Ceiling lamps dazzle the camera that looks for pallets. Give it a shade.

The camera is a box 36 mm deep, 144 mm wide and 26 mm high, screwed on top of a crossbar between two posts 712 mm apart. Its three lenses are 13 mm in diameter and sit in the front face at half height, the outer ones 52 mm from the middle. Your part lies on the camera's top. Two M4 screws, 64 mm apart on the centre line, go down through it and the camera into the crossbar. A 40 × 144 mm clamping plate lies above it.

Keep off light that falls from more than 65 degrees above the horizon in front, and shade well out to the sides too. It sits at hip height, so people will lean on an end with perhaps 50 N. 40 are needed yearly.

A flat sheet is enough. At 60 mm deep it stands 12 mm ahead of the lenses. Their lowest edge is 19.5 mm below it, so light steeper than 58 degrees never reaches the glass. It is 394 mm wide, which carries the shade 145 mm past the middle of the outer lenses.

I laser-cut it from 4 mm aluminium 6061-T6. From the clamping plate to the end is 125 mm. A 50 N push there gives 39 MPa and bends it by 1.5 mm, so it springs back.

People touch it, so the corners are rounded to 5 mm and all outer edges are broken by 0.3 mm. The two screw holes are 4.5 mm and lie on the centre line, so it can't be fitted the wrong way round.

CAD program (build123d, mm):

```python
"""Visor. Shades the pallet camera from the hall's lamps."""

import math
from build123d import *

SIDES = (-1, 1)
X, Y, Z = Vector(1, 0, 0), Vector(0, 1, 0), Vector(0, 0, 1)
CLEAR = {3: 3.4, 4: 4.5, 5: 5.5, 6: 6.6, 8: 9, 10: 11, 12: 13.5}
EDGE_BREAK, FINGER_HOLE = 0.3, 21  # plates that a hand meets and that are too large for the tumbler are brushed by hand, outside and in openings over this size
BAR_SCREW_PITCH = 64
VISOR = (60, 394, 4)


def rounded_edges(corners, closed=True):
    """Lines and arcs through corners (x, y) or (x, y, radius)."""
    runs = []
    for k, corner in enumerate(corners):
        here = Vector(*corner[:2])
        if len(corner) < 3 or not corner[2]:
            runs.append((here, None, here))
            continue
        back = (Vector(*corners[k - 1][:2]) - here).normalized()
        on = (Vector(*corners[(k + 1) % len(corners)][:2]) - here).normalized()
        half = math.acos(back.dot(on)) / 2
        leg = corner[2] / math.tan(half)
        runs.append((here + back * leg, here + (back + on).normalized() * (corner[2] / math.sin(half) - corner[2]), here + on * leg))
    edges = []
    for k, (start, middle, end) in enumerate(runs):
        if middle is not None:
            edges.append(Edge.make_three_point_arc(start, middle, end))
        if (closed or k + 1 < len(runs)) and (runs[(k + 1) % len(runs)][0] - end).length > 1e-6:
            edges.append(Edge.make_line(end, runs[(k + 1) % len(runs)][0]))
    return edges


def outline(*corners):
    """A flat face inside these corners."""
    return Face(Wire(rounded_edges(corners)))


def oblong(x0, x1, y0, y1, r=0):
    return outline((x0, y0, r), (x1, y0, r), (x1, y1, r), (x0, y1, r))


def centred(at, size, r=0):
    return oblong(at[0] - size[0] / 2, at[0] + size[0] / 2, at[1] - size[1] / 2, at[1] + size[1] / 2, r)


def slab(sketch, axis, start, end, mode=Mode.ADD):
    """Extrudes a sketch along X (sketch in y, z), Y (in x, z) or Z (in x, y)."""
    plane = Plane.YZ if axis == X else Plane.XZ if axis == Y else Plane.XY
    extrude(Pos(axis * start) * (plane * sketch), amount=end - start, dir=axis, mode=mode)


def rounds(points, way, d, length, mode=Mode.ADD):
    """Cylinders that run from the points along way."""
    with Locations(*[Plane(tuple(p), z_dir=way) for p in points]):
        Cylinder(d / 2, length, align=(Align.CENTER, Align.CENTER, Align.MIN), mode=mode)


def holes(points, way, d, depth):
    rounds(points, way, d, depth, Mode.SUBTRACT)


def break_edges(plate, t, shape=chamfer):
    """Breaks the outline and the windows of a flat or bent plate, on both of its sides."""
    sides = [face for face in plate.faces() if 2 * face.area > 1.05 * t * face.outer_wire().length]
    edges = [edge for face in sides for wire in face.wires() if wire.length > math.pi * FINGER_HOLE for edge in wire.edges()]
    shape([edge for edge in edges if edges.count(edge) == 1], EDGE_BREAK)


BAR_SCREWS = [s * BAR_SCREW_PITCH / 2 for s in SIDES]


def camera_sheet(size):
    with BuildPart() as sheet:
        slab(centred((0, 0), size[:2], 5), Z, 0, size[2])
        holes([(0, y, 0) for y in BAR_SCREWS], Z, CLEAR[4], size[2])
    return sheet.part


with BuildPart() as visor:
    add(camera_sheet(VISOR))
    break_edges(visor, VISOR[2])

result = visor.part
```
